The spool steers oil to either side of a steering piston. Zero is the middle of the supply groove; positive points to the plug that moves the spool.

- Bore 16 mm, JS5, from -25.5 to +32.5, with a 0.6 mm chamfer at the positive end
- Grooves in the bore: supply from -2.6 to +2.6; return from +9.9 to +24.8 and from -9.9 to -17
- Cylinder ports: 4 mm holes at +6.25 and -6.25
- O-ring in the housing at -20.5; another, of 2 mm cord, is needed on the spool near the positive end
- Travel 1.5 mm each way; at rest the oil circulates freely
- Spring chamber beyond +32.5, with centring washers of 10.5 mm bore; the spool must push the one at +32.5
- Plug: flat face at +50.5, M6 thread
- Cap floor at -36.5
- 83 bar, oil to 100 °C
- Pressure should build without a jerk
- 4,000 a year

Leakage between the grooves is held by the fit alone, so the spool is 16MnCr5, case-hardened and ground to 15.98 mm, js5. The play stays between 0.012 and 0.028 mm.

Two 11 mm waists leave a 3 mm land in the middle and end lands that begin 11 mm out. At rest each edge is then 1.1 mm open. At 1.5 mm of travel two edges are shut with 0.4 mm of overlap, and the other two are 2.6 mm open. A ramp 0.7 mm long and 0.08 mm deep beside each edge spreads the rise in pressure.

The O-ring's groove is centred at +28.5. It stays between the return groove and the bore's chamfer at both ends of the travel.

The body ends at +32.5 in a shoulder that pushes the washer, and a 10 mm stem goes on to the plug. A 6.5 mm hole right through takes a long M6 screw, which clamps the spool to the plug.

The part in OpenSCAD (millimetres):

```openscad
// Spool. Z = 0 lies at the brief's +52.5, and Z points to the plug.

$fn = 96;

SPACER_L = 4;
CHAMBER_Z = -20;
STEM_D = 10;
SPOOL_D = 16;
SPOOL_PLAY = 0.02;
SPOOL_WAIST = 11;
SPOOL_END = -78.5;
SPOOL_HOLE = 6.5;
SUPPLY_Z = -52.5;
MID_LAND = 1.5;
END_LAND = 11;
RAMP_L = 0.7;  // a shallow ramp on each metering edge builds the pressure gradually
RAMP_DROP = 0.08;
RING_W = 2.7;  // groove for O-rings of 2 mm cord
RING_DEPTH = 1.7;
SPOOL_RING_Z = SUPPLY_Z + 28.5;

d = SPOOL_D - SPOOL_PLAY;
ramp = d - 2 * RAMP_DROP;

module make_ring(d, bore, length) {
    linear_extrude(length)
        difference() {
            circle(d = d);
            circle(d = bore);
        }
}

// The corners of a waist, with a ramp on both metering edges.
function spool_waist(z0, z1) = [
    [d, z0],
    [ramp, z0 + RAMP_L],
    [SPOOL_WAIST, z0 + RAMP_L],
    [SPOOL_WAIST, z1 - RAMP_L],
    [ramp, z1 - RAMP_L],
    [d, z1]
];

// half the section, as [diameter, z], with the chamfers drawn in
corners = [
    [SPOOL_HOLE, SPOOL_END],
    [d - 2 * 0.8, SPOOL_END],
    [d, SPOOL_END + 0.8],
    each spool_waist(SUPPLY_Z - END_LAND, SUPPLY_Z - MID_LAND),
    each spool_waist(SUPPLY_Z + MID_LAND, SUPPLY_Z + END_LAND),
    [d, CHAMBER_Z - 0.3],
    [d - 2 * 0.3, CHAMBER_Z],
    [STEM_D, CHAMBER_Z],
    [STEM_D, -SPACER_L / 2 - 0.3],
    [STEM_D - 2 * 0.3, -SPACER_L / 2],
    [SPOOL_HOLE, -SPACER_L / 2]
];

module spool() {
    difference() {
        rotate_extrude()
            polygon([for (c = corners) [c[0] / 2, c[1]]]);
        translate([0, 0, SPOOL_RING_Z - RING_W / 2])
            make_ring(d + 1, SPOOL_D - 2 * RING_DEPTH, RING_W);
    }
}

spool();
```
